The Y screw drive of a clean-room wafer stage hangs under its middle plate, and this bed carries it. Measure from the screw's axis, and back from the motor end of the front bearing block.

The plate's underside is 22 mm above the axis. It reaches 21.5 mm to the left and runs from 63 to 267 mm back, with M4 threads over the axis at 82, 124.5, 167, 209.5 and 252 mm. A guide bar stands 27.5 mm to the right.

The bearing blocks' feet lie 12 mm above the axis, with M4 screws 14.5 mm either side at 38 and 236.2 mm. Between them a nut bracket passes 1.5 mm below the feet's level. Two switch sleds, 26 × 9 × 2.5 mm, lie flush 24.75 mm left, at 64.2 and 216.2 mm, and slide ±1.5 mm sideways, each on two M2 screws 20 mm apart along the bed. A 1 mm dust lid lies beside and ahead of the plate, held from above by M2.5 screws 28 mm left, at 84, 159 and 234 mm.

At the feet's level, four cable tie mounts sit on M2.5 screws 26 mm left, at 47, 101, 191 and 240 mm, and an M2.5 standoff for the drive's cover stands 17.5 mm right, at 258 mm. An end plate closes the rear, with M3 screws 11 mm right and 17 mm left, 16.5 mm above the axis.

Thrust: 340 N. 100 yearly.

The plate is 22 mm above the screw and the blocks' feet 12 mm, so the bed is 10 mm thick. I mill it from 6061-T6, 265 mm long and 56.5 mm wide.

Its nose runs 61 mm past the plate's front edge to carry the motor block. There the thrust acts 17 mm from the bed's mid-thickness. Counting only the 43 mm of width that keeps full thickness, the stress is 340 × 17 / (43 × 10² / 6) = 8 MPa.

The five M4 screws to the plate go in from below. Their heads are sunk 4.2 mm, because the nut bracket passes 1.5 mm away. The sleds lie in pockets 2.5 mm deep, open at the outer side, with 1.5 mm of room inward for setting the switches.

To the left of the plate and over the front 30.5 mm of the nose, the upper face is 1.5 mm lower. The lid rests there and stays 0.5 mm below the plate's underside.

The model, in FreeCAD:

```python
"""Y bed, drawn upside down: z = 0 is its lower face, at the level of the blocks' feet, and +z points down.

x = 0 is the motor end of the front bearing block, and the bed lies at -x; y = 0 is the screw's axis, with +y to the left.
"""

import math

import FreeCAD as App
import Part
from FreeCAD import Vector


def grid(xs, ys):
    return [(x, y) for x in xs for y in ys]


def both(size, middle=0):
    return (middle - size, middle + size)


def row(count, pitch, middle=0):
    return [middle + (k - (count - 1) / 2) * pitch for k in range(count)]


def frame(x0, x1, y0, y1, radius=0):
    return [(x0, y0, radius), (x1, y0, radius), (x1, y1, radius), (x0, y1, radius)]


def shifted(points, x, y):
    return [(u + x, v + y) for u, v in points]


PITCH = {1.6: 0.35, 2: 0.4, 2.5: 0.45, 3: 0.5, 4: 0.7, 5: 0.8, 6: 1, 12: 1, 16: 1, 35: 1}
CLEAR = {2: 2.4, 2.5: 2.9, 3: 3.4, 4: 4.5}
COUNTERBORE = {2.5: 5.2, 3: 6, 4: 8}
BASE_Z = 29
BASE_T = 13
MID_T = 9
GAP = 1
MID_Z = BASE_Z + BASE_T + GAP
TRAVEL = 78
BAR_T = 10
BAR_SINK = 4.2
BAR_SCREWS = row(5, 42.5)
DRIVE_L = 267
SEAT = -12
DRIVE_BACK = 32
Y_DRIVE_AT = (-133.5, -167, MID_Z - BAR_T + SEAT)
BEARING_W = 5
BLOCK_L = 45
BLOCK_W = 40
TAIL_L = 12
CAP_T = 5
SEAT_DEEP = 2 * BEARING_W - 0.2  # the front block's two bearings stand out 0.2 mm, to be clamped
CAP_X = SEAT_DEEP - BLOCK_L - 2 * BEARING_W
STOP_X = CAP_X - CAP_T
CAM_Y = 13
TAB_L = 24
NUT_X = STOP_X - TRAVEL - TAB_L / 2
TAIL_X = NUT_X - TRAVEL - (TAB_L + TAIL_L) / 2
BLOCK_SCREWS, TAIL_SCREWS = grid([-38], both(14.5)), grid([0], both(14.5))
SEAT_SCREWS = BLOCK_SCREWS + shifted(TAIL_SCREWS, TAIL_X, 0)
END_SCREWS = grid((-11, 17), [SEAT - MID_T / 2])
Y_COVER_POSTS = grid((-44.5, -258), [-17.5])  # clear of the cover's bend
SWITCH_XS, SWITCH_Y = both(TRAVEL - 2, NUT_X), CAM_Y + 11.75  # the nut bracket's side, at CAM_Y, works the switches
SLED_L, SLED_W, SLED_T, SLED_SET, SLED_SLOTS = 26, 9, 2.5, 1.5, grid(both(10), [0])  # a switch's sled sets it toward the nut bracket
SLED_POCKETS = [frame(*both(SLED_L / 2 + 0.1, x), SWITCH_Y - SLED_W / 2 - SLED_SET, DRIVE_BACK + 4, 2.5) for x in SWITCH_XS]
SLED_SCREWS = [p for x in SWITCH_XS for p in shifted(SLED_SLOTS, x, SWITCH_Y)]
DRIVE_TIES = grid((-47, -101, -191, -240), [26])
BED_X, BED_Y, BED_REBATE = (-DRIVE_L, -32.5), (-24.5, DRIVE_BACK), (21.5, 1.5)  # length at full thickness, whole width, and the lid's rebate: its edge and depth
BED = [(BED_X[0], BED_Y[0], 0), (BED_X[1], BED_Y[0], 0), (BED_X[1], -BLOCK_W / 2, 3.5), (-2, -BLOCK_W / 2, 0), (-2, BED_Y[1], 0),
       (BED_X[0], BED_Y[1], 0)]  # its nose carries the motor block and the lid
Y_LID_SCREWS = grid(row(3, 75, -159), [28])
DOWN = Vector(0, 0, -1)


def rounded(corners, z):
    """A face at height z from its square corners: x, y, radius."""
    points = [Vector(x, y, z) for x, y, radius in corners]
    bends = []
    for k, corner in enumerate(points):
        radius = corners[k][2]
        back = (points[k - 1] - corner).normalize()
        ahead = (points[(k + 1) % len(points)] - corner).normalize()
        middle = corner + (back + ahead) * (radius * (1 - math.sqrt(0.5)))
        bends.append((corner + back * radius, middle, corner + ahead * radius))
    edges = []
    for k, (start, middle, end) in enumerate(bends):
        edges.append(Part.LineSegment(bends[k - 1][2], start).toShape())
        if corners[k][2]:
            edges.append(Part.Arc(start, middle, end).toShape())
    return Part.Face(Part.Wire(edges))


def sunk(d, depth, at, way=DOWN):
    return Part.makeCylinder(d / 2, depth, at, way)


def tapped(d, depth, at, way=DOWN):
    """A blind thread and its tap drill."""
    return [sunk(d, depth, at, way), sunk(d - PITCH[d], depth + 1.6 * PITCH[d], at, way)]


def counterbored(d, sink, at):
    return [sunk(CLEAR[d], BAR_T, at), sunk(COUNTERBORE[d], sink, at)]


# the whole outline, whose face at z = -8.5 seats the lid, and the 1.5 mm more where the bed is at full thickness
plate = rounded(BED, BED_REBATE[1] - BAR_T).extrude(Vector(0, 0, BAR_T - BED_REBATE[1]))
foot = rounded(frame(*BED_X, BED_Y[0], BED_REBATE[0]), -BAR_T).extrude(Vector(0, 0, BED_REBATE[1]))
bed = plate.fuse(foot).removeSplitter()

for pocket in SLED_POCKETS:
    bed = bed.cut(rounded(pocket, -SLED_T).extrude(Vector(0, 0, SLED_T)))

holes = []
for x, y in SLED_SCREWS:
    holes += tapped(2, 4, Vector(x, y, -SLED_T))
for y in BAR_SCREWS:
    holes += counterbored(4, BAR_SINK, Vector(Y_DRIVE_AT[1] - y, 0, 0))
for d, depth, points in ((4, 7.1, SEAT_SCREWS), (2.5, 6, DRIVE_TIES), (2.5, 7, Y_COVER_POSTS[1:])):
    for x, y in points:
        holes += tapped(d, depth, Vector(x, y, 0))
for x, y in Y_LID_SCREWS:
    holes.append(sunk(2.5, BAR_T, Vector(x, y, 0)))
for y, z in shifted(END_SCREWS, 0, -SEAT):
    holes += tapped(3, 7, Vector(BED_X[0], y, z), Vector(1, 0, 0))
for hole in holes:
    bed = bed.cut(hole)

result = bed.removeSplitter()
Part.show(result)
```
